- The frame-side half of a drone arm's fold joint. The outer half swings back up to 138° by hand and is clamped when open.
- Datum: a point on the arm's axis beside the hinge pin; x outward, y toward the pin, z up.
- Inner arm: 50 mm tube that ends at x = −40, with M5 cross bolts along y at x = −73 and −95. It must be changeable without heat or adhesive.
- Pin: 10 mm, along z at y = 22. The outer half's bearing faces, 16 mm across, stand at z = ±28 round it.
- Folded by 140°, the outer half's clamp rib comes to x = −57, y = 41 at z = 0, and needs a stop there.
- The outer half's 58 mm round sleeve must bed against this part between x = 43 and 79, on the side away from the pin. Its M5 cross bolt, along y at x = 90 on 13 mm bosses, must be cleared.
- A clamp with a 10 mm wide rubber face closes at x = 66 to a radius of 33 mm; the rubber wants 0.9 mm of squeeze.
- A 14.5 mm wire bundle and a 12 mm hose run through and need slack to fold.
- Load: 540 N upward at x = 582.
- Rain and chemicals; 8,000 a year.

Sleeve, hollow knuckle, ears and tongue in one piece suit die casting in A380; only the socket, the pin's bore, the bolt holes and the ears' inner faces need machining.

The sleeve is 58 mm outside with a 50.2 mm bore. A 3 mm slit, 44 mm long, lets the cross bolts draw it onto the tube. It is on the underside, because thrust makes the tube pry at the top of the mouth. At the tube's end the moment is 540 × 0.622 = 336 N m; over 8,400 mm³ that is 40 MPa.

The knuckle swells to 74 mm, which gives the wires room for their slack. Its wall is 4 mm on the side away from the pin, but 9.5 mm above and below, and 11 mm where the sleeve runs into it; these thick places may be porous. Its pin side is open for the outer half, between two ears 56.4 mm apart.

The ears' inner faces are milled parallel, 56.4 mm apart, from the tips down to y = 13. Left as cast, from 56.5 mm at the tips, their 0.6° draft would leave 56.06 mm at y = 14, the edge of the outer half's bearing faces, which are 56 mm apart. Castings scatter by more than that 0.06 mm, so some joints would jam. For the milling, the knuckle's room is cast 0.8 mm narrower, 55.7 mm at the tips, and so down to its floor, so that the core still draws. That leaves at least 0.3 mm to mill off each face, with a 10 mm cutter that comes in from the tips.

Beyond it the tongue, about 5 mm thick, cups the outer sleeve at a radius of 29.03 mm. Its outside radius of 33.9 mm gives the clamp its squeeze. A boss stops the folded arm. The tongue's stress needs testing.

The part in CadQuery (millimetres):

```python
"""Inner hinge. A slit sleeve for the inner arm, a round knuckle with two ears for the pin, and the horned tongue that the clamp closes round."""

import math
import cadquery as cq

BOTH = (1, -1)
FINE = 0.6
SNUG = {4: 4.2, 5: 5.2, 6: 6.2}  # for bolts in shear
PIN_OFFSET = 22
SLEEVE_D = 58
SOCKET_D = 50.2
MOUTH = 40
INNER_END = -106
INNER_BOLTS = (-73, -95)
CHEEK_IN = 28
CHEEK_OUT = 35
KNUCKLE_R = 37
KNUCKLE_WALL = 4
BARREL_R = 13.5
KNUCKLE_SWELL = (-43, -5)
TONGUE_EDGE = -11
TONGUE_END = 82
HORN_END = 91
SLIT_W = 3
INNER_SLIT = 44
CLAMP_AT = 66
TONGUE_R = 34
PIN_D = 10


def above_and_below(half):
    return half + [(u, -v, r) for u, v, r in reversed(half)]


def slope(angle):
    return math.tan(math.radians(angle))


def outline(points):
    """A closed sketch through (u, v) corners; a third number rounds that corner."""
    corners = [p[:2] for p in points]
    sketch = cq.Sketch().polygon([*corners, corners[0]])
    for u, v, radius in (p for p in points if len(p) > 2 and p[2] > 0):
        sketch = sketch.vertices(cq.selectors.NearestToPointSelector((u, v, 0))).fillet(radius).reset()
    return sketch


def widened(points, by):
    """A counterclockwise outline with its sides moved out; its rounded corners keep their centres."""
    moved = []
    for (u0, v0, _), (u, v, radius), (u1, v1, _) in zip(points[-1:] + points[:-1], points, points[1:] + points[:1]):
        before = cq.Vector(u - u0, v - v0, 0).normalized()
        after = cq.Vector(u1 - u, v1 - v, 0).normalized()
        shift = (before + after).cross(cq.Vector(0, 0, 1)) * (by / (1 + before.dot(after)))
        if radius:
            radius += math.copysign(by, before.cross(after).z)
        moved.append((u + shift.x, v + shift.y, radius))
    return moved


def slab(points):
    """An outline in x and y, as thick as the whole hinge."""
    return cq.Workplane("XY", origin=(0, 0, -40)).placeSketch(outline(points)).extrude(80)


def pin(at, along, length, d, angle):
    """A round boss or hole from a point, narrowing by the draft angle."""
    return cq.Solid.makeCone(d / 2, d / 2 - length * slope(angle), length, cq.Vector(*at), cq.Vector(*along))


def turned(points):
    """Revolves an outline of (radius, x) corners about the x axis."""
    return cq.Workplane("ZX").placeSketch(outline(points)).revolve(360, (0, 0, 0), (0, 1, 0))


BOLT_PAD = SLEEVE_D / 2 + 1.5
KNUCKLE_PLAN = [(-110, -45), (130, -45), (130, TONGUE_EDGE), (MOUTH, TONGUE_EDGE, 4), (26, 12), (0, 32), (-110, 32)]


def sleeve_slit(end, reach):
    """On the underside only: in flight the tube pries at the top of the sleeve's mouth"""
    return cq.Workplane("YZ", origin=(end, 0, -27)).rect(SLIT_W, 10).extrude(reach, taper=FINE)


def knuckle_room():
    """Takes the outer half's nose and the slack of the wires; in the tongue it beds the outer sleeve."""
    r, room = SLEEVE_D / 2 + 0.03, KNUCKLE_R - KNUCKLE_WALL
    back, front = -BARREL_R - 1.5, 110
    # leaves the ears' inner faces at least 0.3 to mill off
    between_ears = (
        cq.Workplane("XZ", origin=((back + front) / 2, 40, 0))
        .placeSketch(cq.Sketch().rect(front - back, 2 * (CHEEK_IN - 0.1)).vertices().fillet(1.5))
        .extrude(80, taper=FINE)
    )
    relief = (
        cq.Workplane("ZX", origin=(-11, SLEEVE_D / 2 + 0.2, 0))
        .rect(2 * (CHEEK_IN - 2), 22)
        .extrude(10, taper=-10)
    )
    return (
        turned([(0, -22), (r + 0.6, -22), (room, KNUCKLE_SWELL[1], 26), (room, 36, 6), (r, 43), (r, 79), (r + 3, HORN_END + 2), (0, HORN_END + 2)])
        .union(slab([(-20, -12), (34, -14), (42, TONGUE_EDGE + 1), (42, 45), (-20, 45)]))
        .intersect(between_ears)
        .union(relief)
    )


r = SLEEVE_D / 2
part = turned([(0, INNER_END), (r, INNER_END, 1.5), (r, KNUCKLE_SWELL[0], 14), (KNUCKLE_R, KNUCKLE_SWELL[1], 30), (KNUCKLE_R, 44, 6),
               (TONGUE_R - 0.1, 48, 3), (TONGUE_R - 0.1, 77, 2), (TONGUE_R + 2, 80, 2), (KNUCKLE_R, HORN_END + 1), (0, HORN_END + 1)])
part = part.intersect(slab(KNUCKLE_PLAN))
section = above_and_below([(-45, 45, 0), (0, KNUCKLE_R + 0.8, 0), (r + 0.2, 18.5, r - 1)])
part = part.intersect(cq.Workplane("YZ", origin=(-110, 0, 0)).placeSketch(outline(section)).extrude(210))

horn = above_and_below([(HORN_END + 5, 40, 0), (TONGUE_END, 40, 0), (HORN_END, 33, 6), (HORN_END - 0.5, 18, 5), (TONGUE_END, 13, 6)])
part = part.cut(
    cq.Workplane("XZ")
    .placeSketch(outline(horn), outline(widened(horn, 40 * slope(FINE))).moved(cq.Location(cq.Vector(0, 0, 40))))
    .loft(ruled=True)
)

ears = (
    cq.Workplane("ZX")
    .rect(2 * CHEEK_OUT, 100)
    .extrude(45, taper=FINE)
    .intersect(slab([(-20.5, 0), (-17, 36, 14), (8, 36, 14), (27, 13, 20), (32, 0)]))
    .edges()
    .filter(lambda e: e.Center().y > 1 and abs(e.Center().z) > 30)
    .fillet(2.5)
)
part = part.union(ears).cut(knuckle_room())

for x in INNER_BOLTS:
    for s in BOTH:
        part = part.union(pin((x, s * 22, 0), (0, s, 0), BOLT_PAD - 22, 13, 5))
part = part.union(pin((-57, 26, 0), (0, 1, 0), 15.3, 11, 6))  # stop for the folded arm
part = part.cut(pin((CLAMP_AT, 1 - r, 0), (0, -1, 0), 8, 8, -3))
part = part.cut(pin((INNER_END, 0, 0), (1, 0, 0), -BARREL_R - INNER_END, SOCKET_D - 0.5, FINE))

part = part.cut(turned([(0, INNER_END), (SOCKET_D / 2 + 0.6, INNER_END), (SOCKET_D / 2, INNER_END + 0.6), (SOCKET_D / 2, -MOUTH), (0, -MOUTH)]))
# the ears' inner faces, milled parallel from their tips
part = part.cut(
    cq.Workplane("ZX", origin=(13, PIN_OFFSET - 9, 0))
    .rect(2 * (CHEEK_IN + 0.2), 54)
    .extrude(30)
    .edges("|Y")
    .fillet(5)
)
part = part.cut(cq.Workplane("XY", origin=(0, PIN_OFFSET, -CHEEK_OUT)).circle(PIN_D / 2).extrude(2 * CHEEK_OUT))
part = part.cut(
    cq.Workplane("ZX", origin=(0, -BOLT_PAD, 0))
    .pushPoints([(0, x) for x in INNER_BOLTS])
    .circle(SNUG[5] / 2)
    .extrude(2 * BOLT_PAD)
)
part = part.cut(sleeve_slit(INNER_END, INNER_SLIT))

result = part
```
